A walking toy dog needs its right front paw, glossy and in a colour of its own, to go on the end of a rigid leg and slide on the floor, 6.2 mm below the heel's axis. Taking that axis and the leg's inner face as datum, the leg has a tenon from 7.6 mm ahead to 2.9 mm behind, 2.9 mm deep below the axis and 8 mm wide outward; a springy hook 7.5 mm wide stands 9.0 to 10.7 mm ahead, with a barb that reaches back to 8.3 mm and a ledge 4.35 mm below the axis. The leg's end is hollowed to 9.5 mm round the axis, and rises forward at 35 degrees from a point 2.3 mm ahead and 2.8 mm above; the paw takes a 50 N push, a 70 N pull and drops of 850 mm, and 200,000 are needed a year.

Gloss and a separate colour come straight from the tool if the paw is moulded in ABS with polished walls. It is about 26 mm wide and open underneath, with a 1.2 mm rim and a 2.2 mm roof, to keep the thick shape from sinking. The hollow goes straight up from the sole while the outside bulges past it, so a sole of 10.2 mm on each side and 19.8 mm ahead of the axis would let the wall grow to 4.2 mm at the sides and 4.5 mm at the toe, and the gloss would show it sink. The sole therefore comes out to 11.9 mm on each side and 21.8 mm ahead, with the outside nearly straight from there up to the widest line, which leaves walls of 2.5 mm there. The left front paw's designer is asked for the same sole, so that the pair matches.

A pocket with 0.1 mm of play takes the tenon; its floor is 1.3 mm thick, and its front wall 1.0 to 1.2 mm. A push on the paw thus goes into the tenon and not into the hook. An opening ahead of the pocket lets the hook through, and its barb catches under the pocket's floor.

A 9 mm barrel across the heel fills the leg's hollow. It is cored from below on both sides of the pocket, and small round bosses on its ends look like a pivot. A cuff rises to the leg's slanted end with a 0.1 mm gap, which hides the joint. Under it, between the barrel's cores and the paw's hollow, the plastic would be up to 6 mm thick on each side of the pocket and sink too, if the sole ended 5 mm ahead of the axis and the hollow followed only the paw's own top. So the sole runs back to 2 mm ahead of the axis, which lets the hollow's steel in from below, and on the outer side the hollow also rises under the cuff. That leaves about 2.5 mm to the outside, 2.4 to 3.1 mm to the barrel's core on that side, and 1.2 mm to the pocket. On the inner side the cuff's face is only 3.7 mm from the pocket, which those two walls use up, so no steel fits between them. About 4 mm of plastic stays there where the cuff meets the barrel, and will still sink a little, on the side that faces the other paw. Two grooves 1.1 mm deep mark the toes.

The part in build123d (millimetres):

```python
"""Right front paw. The origin is on the heel's axis, 5 mm outward from the leg's inner face; -X is outward, -Y ahead and Z up."""

import math
from bisect import bisect
from functools import cache, partial
from itertools import accumulate
from build123d import *

DRAFT, LEAST_DRAFT = 0.7, 0.55  # ribs and posts; bores and faces that fit
SKIN_DRAFT = 1.5
FOOT = 2  # a sculpted skin runs this far past its parting plane
LEG_IN = 29
THIGH_T = 16.6
FRONT_LEG = [(0, -18.5, 18.3, THIGH_T, 0, 2.7, 2.7), (-8, -17.2, 18, 15.9, 0, 2.7, 2.7),
             (-15, -13.3, 17.8, 14.2, 1, 2.8, 2.6), (-21, -10.3, 17.3, 13.1, 1, 2.9, 2.5),
             (-27, -10.2, 14.6, 12.9, 0, 2.9, 2.6), (-33, -10.8, 8.6, 12.7, -1, 2.9, 2.8), (-37, -11, 4.6, 12.6, -3, 2.9, 2.8)]
REAR_LEG = [(0, -18.5, 16.6, THIGH_T, 0, 2.7, 2.7), (-7, -16.8, 16.1, 15.9, 0, 2.7, 2.7),
            (-12, -13.3, 15.8, 14.4, 1, 2.7, 2.4), (-17, -8.3, 17.4, 12.6, 3, 2.7, 2.2),
            (-21, -6, 17.3, 12, 3, 2.7, 2.2), (-26, -5.5, 14.5, 11.8, 3, 2.7, 2.4), (-31, -5, 10.6, 11.6, 3, 2.7, 2.6)]
LEGS = {"front": dict(rows=FRONT_LEG, knee=(12.8, -23.6), knee_top=41, ankle=(3, -36.4), slope=35, paw_at=34, cuff=(0.3, -5.6, 18.5, 16.5, 7), hollow=(27.5, -1.8, 1.8),
                      scoop=[(21, -8.6), (13.5, -9.2), (4, -24.5), (6.5, -30), (9, -30), (12, -25), (21, -13.5)],
                      ribs=[(1, (10.5, -19), (15.5, -10.5)), (1, (13.3, -18.5), (18.3, -10)), (2.4, (8, -16.3), (11.8, -22)), (1.6, (4.5, -21.7), (11, -23.2))]),
        "rear": dict(rows=REAR_LEG, knee=(12.6, -18.6), knee_top=40, ankle=(9.2, -30.2), slope=21, paw_at=32, cuff=(2, -7.3, 13.2, 17.5, 5), hollow=(25.6, 0.9, 2.9),
                     scoop=[(21, -5.6), (14.6, -6), (10.8, -11.8), (5.8, -14.6), (5.6, -20.5), (10.5, -28), (21, -28)],
                     ribs=[(1.3, (5, -16), (11, -17.8)), (2.2, (9, -11.6), (12.2, -17))])}
BARREL_D, BARREL_OUT, BARREL_IN = 9, 42.4, 22  # the barrel across each heel
ANKLE_CUT = (-2.3, 2.8)  # where the leg's slanted end turns level, from the barrel's axis
TENON_FRONT, TENON_R, TENON_TOP = 7.6, 2.9, 37
PIVOT_D, PIVOT_H = 4.3, 1.2  # dummy pivots, moulded on knee and heel
PAW_HOOK_T, PAW_HOOK_W, PAW_BARB, MORTISE_WALL = 1.7, 7.5, 0.6, 1.3  # a hook ahead of the tenon catches under the mortise: 1.4% strain going in, 30 MPa under a pull of 70 N
PAWS = {"front": [(-6.2, -21.8, -2, 11.9, -13, 2.5, 2.2), (-5, -22, -1.2, 12.1, -13, 2.5, 2.1),
                  (-3, -22.4, 0, 12.5, -13, 2.5, 1.9), (0, -22.8, 0.8, 12.9, -13, 2.5, 1.8),
                  (2.7, -22.2, -2.5, 12.4, -13.5, 2.5, 1.8), (5, -20.3, -6.5, 10.6, -14, 2.4, 1.8),
                  (6.7, -17.6, -10, 7.2, -14, 2.3, 1.8), (7.3, -15, -12.5, 2.5, -14, 2, 1.8)],
        "rear": [(-11.1, -26, 1.7, 11.9, -15, 2.5, 2.7), (-5, -26.3, 2, 12.1, -15, 2.5, 2.7),
                 (0, -26.5, 2.2, 12.3, -15, 2.5, 2.6), (3, -25.3, -4, 11.3, -16, 2.4, 2.4),
                 (5.4, -23, -10, 9.3, -17, 2.3, 2.2), (7, -20.3, -14, 6, -17.5, 2.2, 2.1), (7.6, -18.3, -16.3, 2.2, -17.5, 2, 2)]}
TOE_AT, TOE_DEPTH = 4.6, 1.1
PAW_RIM, PAW_ROOF, CUFF_WALL = 1.2, 2.2, 2.5  # the paws are open underneath


def polar(r, angle, about=(0, 0)):
    return about[0] + r * math.cos(math.radians(angle)), about[1] + r * math.sin(math.radians(angle))


ALONG_Z = Plane((0, 0, 0), (0, 0, 1), (-1, 0, 0))  # rows run along Z, and across is Y


def even(rows, count):
    """Rows at even steps, on smooth curves that pass through the given ones and never overshoot them."""
    steps = [math.hypot(b[0] - a[0], max(abs(v - u) for u, v in zip(a[1:4], b[1:4]))) for a, b in zip(rows, rows[1:])]
    rates = [[(v - u) / h for u, v in zip(a, b)] for a, b, h in zip(rows, rows[1:], steps)]
    slopes = [rates[0], *([2 * p * q / (p + q) if p * q > 0 else 0 for p, q in zip(a, b)] for a, b in zip(rates, rates[1:])), rates[-1]]
    run, out = [0, *accumulate(steps)], []
    for i in range(count):
        s = i * run[-1] / (count - 1)
        k = min(bisect(run, s), len(steps)) - 1
        t, h = (s - run[k]) / steps[k], steps[k]
        out.append([(1 + 2 * t) * (1 - t) ** 2 * a + t * (1 - t) ** 2 * h * p + t * t * (3 - 2 * t) * b + t * t * (t - 1) * h * q
                    for a, b, p, q in zip(rows[k], rows[k + 1], slopes[k], slopes[k + 1])])
    return out


def inset(rows, depth, count):
    """The rows of the surface that lies depth under these (over them, if negative)."""
    fine, way, out = even(rows, 2000), math.copysign(1, depth), []
    first, last = rows[0][0], rows[-1][0]
    for row in even(rows, count):
        s = row[0] + 0.999 * depth * (first + last - 2 * row[0]) / (last - first)
        near = [(r, way * math.sqrt(depth**2 - (r[0] - s) ** 2)) for r in fine if abs(r[0] - s) < abs(depth)]
        inner, outer = (max, min) if depth > 0 else (min, max)
        low, high = inner(r[1] + d for r, d in near), outer(r[2] - d for r, d in near)
        out.append((s, low, high, outer(r[3] - d for r, d in near), low + (high - low) * (row[4] - row[1]) / (row[2] - row[1]), *row[5:]))
    return out


def arch(row, foot, swell, points):
    """Points on half a section, from one side of the parting over its crest to the other; swell(x, y, z) moves them outward."""
    s, low, high, top, crest, n_low, n_high = row
    fine = []
    for k in range(401):
        c, rise = math.cos(k * math.pi / 400), math.sin(k * math.pi / 400) * (k < 400)
        n, half = (n_high, high - crest) if c > 0 else (n_low, low - crest)
        slope = min(math.tan(math.radians(SKIN_DRAFT)) * (top + foot) / abs(half), 0.3) * bool(foot)
        fine.append(Vector(s, crest + half * (1 - slope * rise ** (2 / n)) * abs(c) ** (2 / n), (top + foot) * rise ** (2 / n) - foot))
    run = [0, *accumulate((b - a).length for a, b in zip(fine, fine[1:]))]
    out = []
    for k in range(points + 1):
        i = min(bisect(run, d := run[-1] * k / points), 400) - 1
        p = fine[i] + (fine[i + 1] - fine[i]) * ((d - run[i]) / (run[i + 1] - run[i]))
        normal = (fine[i + 1] - fine[i]).cross(Vector(1, 0, 0)).normalized() if 0 < k < points else Vector(0, 1 if k == 0 else -1, 0)
        out.append(p + normal * swell(*p) if swell else p)
    return out, [(b - a).normalized() * (run[-1] / points) for a, b in (fine[:2], fine[-2:])]


def skin(rows, depth=0.0, at=Plane.XY, swell=None, whole=False, points=16, count=28):
    """A smooth solid along X through rows: the half that stands on Z = -FOOT, or the whole. depth: how far under the surface."""
    wires = []
    for row in even(inset(rows, depth, count) if depth else rows, count):
        spots, ways = arch(row, 0 if whole else FOOT, swell, points)
        if whole:
            edge = Edge.make_spline(spots + [Vector(p.X, p.Y, -p.Z) for p in spots[-2:0:-1]], periodic=True, parameters=list(range(2 * points + 1)))
            wires.append(Wire([edge]))
        else:
            edge = Edge.make_spline(spots, ways, parameters=list(range(points + 1)), scale=False)
            wires.append(Wire([edge, Edge.make_line(spots[-1], spots[0])]))
    return Solid.make_loft([at * wire for wire in wires])


def ramp(t):
    """Rises smoothly from 0 to 1 as t does."""
    t = min(max(t, 0), 1)
    return t * t * (3 - 2 * t)


def block(x0, x1, y0, y1, z0, z1):
    return Solid.make_box(abs(x1 - x0), abs(y1 - y0), abs(z1 - z0), Plane((min(x0, x1), min(y0, y1), min(z0, z1))))


def beside(points, gap, closed=False):
    """A line of points moved gap to its right, with mitred corners."""
    line = [Vector(p) for p in points]
    normals = [(b - a).normalized().cross(Vector(0, 0, 1)) for a, b in zip(line, line[1:] + line[:closed])]
    pairs = zip(normals[-1:] + normals[:-1], normals) if closed else zip(normals[:1] + normals, normals + normals[-1:])
    return [tuple(p + (a + b) * (gap / (1 + a.dot(b))))[:2] for p, (a, b) in zip(line, pairs)]


def prism(points, z0, z1, grow=0.0, draft=DRAFT):
    """An anticlockwise outline, grown all round, that stands at z0 and widens toward z1."""
    more = abs(z1 - z0) * math.tan(math.radians(draft))
    return Solid.make_loft([Wire.make_polygon([(*p, z) for p in beside(points, gap, True)]) for z, gap in ((z0, grow), (z1, grow + more))], ruled=True)


def rib(line, width, z0, z1, draft=DRAFT):
    """A rib, or the steel for a groove, along a line of points."""
    return prism(beside(line, width / 2) + beside(line, -width / 2)[::-1], z0, z1, draft=draft)


def flared(outline, grow, z0, z1):
    """A curved outline, grown all round, that stands at z0 and widens toward z1."""
    more = abs(z1 - z0) * math.tan(math.radians(LEAST_DRAFT))
    return Solid.make_loft([Pos(0, 0, z) * outline(gap).face().outer_wire() for z, gap in ((z0, grow), (z1, grow + more))], ruled=True)


def rounded(wide, long, corner, grow):
    with BuildSketch() as outline:
        RectangleRounded(wide + 2 * grow, long + 2 * grow, corner + grow)
    return outline.sketch


def ankle_line(end):
    """The leg's lower end about the barrel's axis: a slope down to the barrel, then level."""
    return [polar(30, 180 - LEGS[end]["slope"], ANKLE_CUT), ANKLE_CUT, (25, ANKLE_CUT[1])]


def toes(z, y, x):
    return -TOE_DEPTH * math.exp(-(((abs(x) - TOE_AT) / 1.1) ** 2)) * ramp((-y - 14) / 3) * ramp((7.5 - z) / 2)


def cuff_form(end, depth=0.0):
    """The cuff that rises to the leg's slanted end; with depth, the room that lies so far under its surface."""
    x, y, wide, long, corner = LEGS[end]["cuff"]
    with BuildPart() as form:
        add(Pos(x, y) * flared(partial(rounded, wide, long, corner), -0.25 - depth, 14, -depth))
        with BuildSketch(Plane.YZ):
            line = beside(ankle_line(end), 0.1 + depth)
            Polygon(*line, (line[2][0], 30), (line[0][0], 30), align=None)
        extrude(amount=20, both=True, mode=Mode.SUBTRACT)
    return form.part


@cache
def paw_room(end, less=0.0):
    """The hollow under a paw: straight up from the sole's rim, then following the top and the cuff; less: how far it reaches into the walls."""
    (sole, toe, heel, half, *rest), widest = PAWS[end][0], PAWS[end][-5]
    with BuildPart() as under:  # what lies under the cuff, on the pocket's outer side only, and under the paw's own top
        add(cuff_form(end, CUFF_WALL - less))
        add(block(1, 20, -20, 20, -5, 20), mode=Mode.INTERSECT)
        add(skin([(sole - 5, widest[1] - 1.5, widest[2] + 1.5, widest[3] + 1.5, *widest[4:]), *PAWS[end][-5:]],
                 PAW_ROOF - less, ALONG_Z, whole=True, points=10, count=14))
    with BuildPart() as room:
        add(skin([(z, toe + k - less, heel - k + less, half - k + less, *rest) for z, k in ((sole - 1, PAW_RIM), (9, PAW_RIM + 0.7))],
                 at=ALONG_Z, swell=toes, whole=True, points=30, count=2))
        add(under.part, mode=Mode.INTERSECT)
    return room.part


def hook_way(end):
    """The opening in a left paw's top for its leg's hook."""
    inner, wall = LEG_IN - LEGS[end]["paw_at"], -TENON_FRONT - MORTISE_WALL
    return prism(oblong(inner - 0.1, inner + PAW_HOOK_W + 0.1, wall - PAW_HOOK_T - PAW_BARB - 0.3, wall + 0.05), 1, 14, draft=LEAST_DRAFT)


def barrel_hollows(end, grow=0.0):
    """Pockets that core a left paw's barrel from below, beside the mortise and clear of the heel's wall."""
    middle, (inner, front, rear) = LEGS[end]["paw_at"], LEGS[end]["hollow"]
    spans = [(BARREL_IN + 1.5, inner), (TENON_TOP + 1.5, BARREL_OUT - 1.7)]
    return [prism(oblong(a - middle, b - middle, front, rear), 2.2 + grow, -7, grow) for a, b in spans]


@cache
def paw(end):
    middle = LEGS[end]["paw_at"]
    inner, outer = BARREL_IN - middle, BARREL_OUT - middle
    with BuildPart() as cuff:
        add(cuff_form(end))
        add(rib([(outer - 0.5, 0), (20, 0)], BARREL_D - 0.4, -1, 15), mode=Mode.SUBTRACT)
    with BuildPart() as room:
        add(paw_room(end))
        add(prism(oblong(LEG_IN - middle, TENON_TOP - middle, -TENON_FRONT, TENON_R), -TENON_R - MORTISE_WALL - 0.1, 10, MORTISE_WALL), mode=Mode.SUBTRACT)
    with BuildPart() as foot:
        add(skin(PAWS[end], at=ALONG_Z, swell=toes, whole=True, points=36, count=24))
        add(cuff.part)
        with BuildSketch():
            end_face = [(0, BARREL_D / 2), (0.3, PIVOT_D / 2), (PIVOT_H + 0.1, PIVOT_D / 2), (PIVOT_H + 0.3, PIVOT_D / 2 - 0.3), (PIVOT_H + 0.35, 0)]
            Polygon(*[(outer - 0.3 + u, r) for u, r in end_face[::-1]], *[(inner + 0.3 - u, r) for u, r in end_face], align=None)
        revolve(axis=Axis.X)
        add(room.part, mode=Mode.SUBTRACT)
        add([mortise(end), hook_way(end), *barrel_hollows(end)], mode=Mode.SUBTRACT)
    return foot.part


def mortise(end, grow=0.1):
    """The pocket in a left paw for its leg's tenon."""
    middle, y = LEGS[end]["paw_at"], (TENON_R - TENON_FRONT) / 2
    with BuildPart() as pocket:
        add(rib([(LEG_IN - middle - grow, y), (TENON_TOP - middle + grow, y)], TENON_FRONT + TENON_R + 2 * grow, -TENON_R - grow, 14, LEAST_DRAFT))
        add(Rot(45, 0, 0) * block(-20, 20, -5, 5, -TENON_R - grow - 0.1, -9), mode=Mode.SUBTRACT)
    return pocket.part


def oblong(x0, x1, y0, y1):
    (left, right), (near, far) = sorted((x0, x1)), sorted((y0, y1))
    return [(left, near), (right, near), (right, far), (left, far)]


result = paw('front').mirror(Plane.YZ)
```
